An optical module's cast housing is open underneath, and this piece closes it, shields it and takes up its side play in a cage 14.0 mm wide. Measured in mm from the housing's front face (x), middle (y) and underside (z), the housing's seat is 13.0 wide from x 9.8 to 45.4, with barbs 1.7 long and 0.25 proud on both sides at x 25 and 40.4, their holding faces at z 6.6; the outside may be 13.4 wide and no lower than z 0. The housing itself is 13.4 wide above z 7.8 from x 19.7 on, and at all heights behind x 45.4, with a radius of 1.1 where these two edges meet. A latch arm with its post moves through the floor from x 9.8 to 14.0, 2.6 wide as far as x 11.4 and narrowing to 1.3 behind that, a nose plate covers the underside up to x 8.9, a collar occupies the sides above z 5.1 as far as x 19.6, and a circuit board 12.7 wide has its lower face at z 2.25 and needs support near x 41. The host's connector needs everything behind x 46 clear. Yearly need: 500,000.

The gap between the 13.0 seat and the 13.4 outside leaves 0.2 a side, which settles the sheet. I use half-hard stainless 304, because the walls must spring over the barbs, and a progressive die.

The windows are 2.0 x 1.3, with 0.1 of play on each barb's holding face. Two tongues reach forward to x 8.2 and are trapped between the housing and the nose plate, so the front edge cannot drop.

Each side has a spring 2 wide, fixed at its rear end so that the cage mouth rides up its slope. Together they measure about 14.2 across when free, and press with about 1 N each in a 14.0 cage.

Two tabs bend inward at 45° and bear on the board. The notch for the latch leaves at least 0.2 on each side and narrows toward the rear from 3.0 to 1.7. A flap at the rear rises to z 1.9 to close the shield under the card, and ends at x 45.9.

The part in FreeCAD (millimetres):

```python
"""Cover."""

from math import copysign, radians, sin, tan

import FreeCAD as App
import Part
from FreeCAD import Vector

LENGTH, WIDE, HIGH = 56.4, 13.4, 8.5
LATCH_X = LENGTH - 45  # holding face of the boss
BOSS_W = 2.6
BOSS_L = 2.6
BOSS_GAP = 0.2
NOSE_L = 9.8
SHEET = 0.2
SEAM = 0.1
COVER_END, COVER_TOP, COVER_CORNER = 45.3, 7.7, 1
BARB_X, BARB_Z = (25, 40.4), 6.05
BARB_L = 1.7
BARB_H = 1
BARB_PLAY = 0.15
BOW_ROOT, BOW_CREST, BOW_TIP, BOW_CUT, BOW_Z, BOW_W = 21.1, 17.3, 16.2, 15.9, 2.9, 2
BOW_OUT, BOW_TIP_OUT, BOW_R = 0.45, 0.1, 3
BOW_SLOT = 0.25
TONGUE_X, TONGUE_Y = 8.2, (3, 5)  # tucked in between body and nose plate
TAB_X, TAB_W, TAB_SLOT, TAB_Z, TAB_ANGLE, TAB_R = 41, 1.6, 0.4, (0.9, 3.4), 45, 0.4
FLAP_X, FLAP_W, FLAP_H, FLAP_R = 45.8, 10, 1.9, 0.3  # closes the shield under the card
COLLAR_END, COLLAR_LOW = 19.6, 5.1
CARD_Z = 2.25
RIB_W = 1.3
SIDES = (1, -1)

# Rotations that lay a flat section in a plane
XY = App.Rotation()
XZ = App.Rotation(Vector(1, 0, 0), 90)
YZ = App.Rotation(Vector(1, 1, 1), 120)


def span(x0, x1, z0, z1, radius):
    """A block with rounded corners between two pairs of edges, through both side walls."""
    block = Part.makeBox(x1 - x0, 2 * WIDE, z1 - z0, Vector(x0, -WIDE, z0))
    along_y = [e for e in block.Edges if abs(e.tangentAt(e.FirstParameter).y) > 0.5]
    return block.makeFillet(radius, along_y)


def strip(origin, rotation, points, thickness, radius):
    """The section of a bent strip, from the corners of its middle line and its inside radius."""
    half, bend = thickness / 2, radius + thickness / 2
    corners = [Vector(x, y, 0) for x, y in points]
    curves = []
    # Up the left side of the middle line, then back down the other
    for line in (corners, corners[::-1]):
        normals = [Vector(a.y - b.y, b.x - a.x, 0).normalize() for a, b in zip(line, line[1:])]
        start, end = line[0] + normals[0] * half, line[-1] + normals[-1] * half
        for corner, n0, n1 in zip(line[1:], normals, normals[1:]):
            turn = copysign(1, n0.x * n1.y - n0.y * n1.x)  # 1 to the left, -1 to the right
            middle = (n0 + n1).normalize()
            centre = corner + middle * (turn * bend / middle.dot(n0))
            reach = half - turn * bend
            first, last = centre + n0 * reach, centre + n1 * reach
            curves.append(Part.LineSegment(start, first))
            curves.append(Part.Arc(first, centre + middle * reach, last))
            start = last
        curves.append(Part.LineSegment(start, end))
        curves.append(Part.LineSegment(end, end - normals[-1] * thickness))
    face = Part.Face(Part.Wire([c.toShape() for c in curves]))
    face.Placement = App.Placement(origin, rotation)
    return face


def barb_window(x, z):
    """Edges (front, rear, lower, upper) of the window that snaps over a barb."""
    along, up = BARB_L / 2 + BARB_PLAY, BARB_H / 2 + BARB_PLAY
    return x - along, x + along, z - up, z + up


def tab_line():
    """Middle line (y, z) of the tab that bears on the board."""
    y, turn = (WIDE - SHEET) / 2, radians(TAB_ANGLE)
    knee, tip = TAB_Z[0] + 0.3, CARD_Z - SHEET / 2 * sin(turn)
    return [(y, TAB_Z[0]), (y, knee), (y - (tip - knee) * tan(turn), tip)]


def bow_line():
    """Middle line (x, y) of a side bow, from its root to its free tip."""
    y = (WIDE - SHEET) / 2
    return [(BOW_ROOT + 0.3, y), (BOW_ROOT, y), (BOW_CREST, y + BOW_OUT), (BOW_TIP, y + BOW_TIP_OUT)]


def latch_notch():
    """Corners (x, y) of one side of the notch through which the rocker's arm and post come."""
    return [
        (NOSE_L + SEAM, BOSS_W / 2 + BOSS_GAP),
        (LATCH_X + BOSS_GAP, BOSS_W / 2 + BOSS_GAP),
        (LATCH_X + BOSS_L + BOSS_GAP, RIB_W / 2 + BOSS_GAP),
    ]


y, z = (WIDE - SHEET) / 2, SHEET / 2
cover = strip(
    Vector(NOSE_L + SEAM, 0, 0),
    YZ,
    [(-y, COVER_TOP), (-y, z), (y, z), (y, COVER_TOP)],
    SHEET,
    SHEET,
).extrude(Vector(COVER_END - NOSE_L - SEAM, 0, 0))
top_rear = [
    e
    for e in cover.Edges
    if e.CenterOfMass.x > COVER_END - 0.001 and e.CenterOfMass.z > COVER_TOP - 0.001
]
cover = cover.makeFillet(COVER_CORNER, top_rear)

# Step for the collar, windows for the barbs, openings of bows and tabs
cover = cover.cut(span(0, COLLAR_END + SEAM, COLLAR_LOW - SEAM, HIGH + 1, 0.2))
for x in BARB_X:
    cover = cover.cut(span(*barb_window(x, BARB_Z), 0.1))
cover = cover.cut(
    span(BOW_CUT, bow_line()[0][0], BOW_Z - BOW_W / 2 - BOW_SLOT, BOW_Z + BOW_W / 2 + BOW_SLOT, 0.1)
)
cover = cover.cut(span(TAB_X - TAB_W / 2 - TAB_SLOT, TAB_X + TAB_W / 2 + TAB_SLOT, *TAB_Z, 0.1))

# Notch for the latch, and front tongues
outline = latch_notch() + [(x, -y) for x, y in latch_notch()[::-1]]
notch = Part.Face(
    Part.makePolygon([Vector(x, y, 0) for x, y in outline + outline[:1]])
).extrude(Vector(0, 0, SHEET))
tongues = [
    Part.makeBox(
        NOSE_L + SEAM - TONGUE_X,
        TONGUE_Y[1] - TONGUE_Y[0],
        SHEET,
        Vector(TONGUE_X, min(s * y for y in TONGUE_Y), 0),
    )
    for s in SIDES
]
cover = cover.cut(notch).multiFuse(tongues)

# Side bows: springs that wipe the cage's walls, fast at the rear only
bow = strip(Vector(0, 0, BOW_Z - BOW_W / 2), XY, bow_line(), SHEET, BOW_R).extrude(Vector(0, 0, BOW_W))
cover = cover.multiFuse([bow, bow.mirror(Vector(0, 0, 0), Vector(0, 1, 0))])

# Board tabs and rear flap
tab = strip(Vector(TAB_X - TAB_W / 2, 0, 0), YZ, tab_line(), SHEET, TAB_R).extrude(Vector(TAB_W, 0, 0))
cover = cover.multiFuse([tab, tab.mirror(Vector(0, 0, 0), Vector(0, 1, 0))])
flap = strip(
    Vector(0, -FLAP_W / 2, 0), XZ, [(COVER_END, z), (FLAP_X, z), (FLAP_X, FLAP_H)], SHEET, FLAP_R
).extrude(Vector(0, FLAP_W, 0))
cover = cover.fuse(flap).removeSplitter()

result = cover
Part.show(result)
```
